A site robot carries a rubber contact edge across its front, which stops it when it touches something. This part holds the edge.

1. The edge is 504 mm long on an aluminium rail, with M5 threads 7 mm deep at ±70 and ±200 from its middle, 10 mm below its top. Nothing may stick out past its ends.
2. Its 4 mm cable leaves at the middle and runs straight back, in an 8 mm rubber sleeve.
3. Two frame arms, 30 mm square, meet the part from behind at ±150, centred at the height of those threads. That joint is permanent.
4. Screws can be reached only from behind.
5. If the robot drives against a wall, up to 680 N acts anywhere along the edge.
6. It is exposed to mud and stones. 60 a year.

Strength does not settle the size. With 680 N at the very end of the edge, 102 mm outside an arm's middle, the moment is 680 x 0.102 = 69 N m, and a 30 x 30 x 2 tube of S235 sees 37 MPa. The arms settle it: a 30 mm tube meets them flush at top and bottom, and is welded to them.

The tube is sawn to 466 mm, so each end stays 19 mm inside the edge.

The four edge screws pass 11 mm holes in the rear wall and bear on the inside of the front wall, through 5.5 mm holes. Short screws then do, and the tube is not squeezed. All four lie clear of the arms, which cover 135 to 165 mm from the middle.

An 8 mm hole through both walls at the middle takes the cable's sleeve, so the cable never touches a cut edge.

Ribbed plugs keep mud out of the tube's ends. They reach 10 mm in, and their 3 mm heads stay 16 mm inside the edge. With plugs alone, water that enters by the 11 mm holes would stand 7.5 mm deep: those holes reach 5.5 mm below the middle, the tube's floor lies 13 mm below it. So a 6 mm hole in the underside at ±215 mm drains each end, 5 mm clear of the plug.

The model, in CadQuery:

```python
"""Bumper bar. x runs along the bar, y up and z backward, so the face at +z is the rear wall. The origin is the middle of the tube, at the height of the edge's threads."""

import cadquery as cq

SIDES = (-1, 1)
TUBE = 30
TUBE_WALL = 2
TUBE_R = 3
EDGE_SCREWS = (-200, -70, 70, 200)
DRAIN_X, DRAIN_D = 215, 6  # in the bumper's underside, clear of the end plugs, which reach 10 in
BUSH_D = 8

length = 466
inside = TUBE - 2 * TUBE_WALL

bore = cq.Workplane("XY").box(length, inside, inside).edges("|X").fillet(TUBE_R - TUBE_WALL)
tube = cq.Workplane("XY").box(length, TUBE, TUBE).edges("|X").fillet(TUBE_R).cut(bore)

tube = (
    tube.copyWorkplane(cq.Workplane("XY", origin=(0, 0, TUBE / 2)))
    .pushPoints([(x, 0) for x in EDGE_SCREWS])
    .cboreHole(5.5, 11, TUBE_WALL)
)
tube = (
    tube.copyWorkplane(cq.Workplane("XY", origin=(0, 0, TUBE / 2)))
    .pushPoints([(0, 0)])
    .hole(BUSH_D)
)
tube = (
    tube.copyWorkplane(cq.Workplane("XZ", origin=(0, -TUBE / 2, 0)))
    .pushPoints([(s * DRAIN_X, 0) for s in SIDES])
    .hole(DRAIN_D, TUBE_WALL)
)

result = tube
```
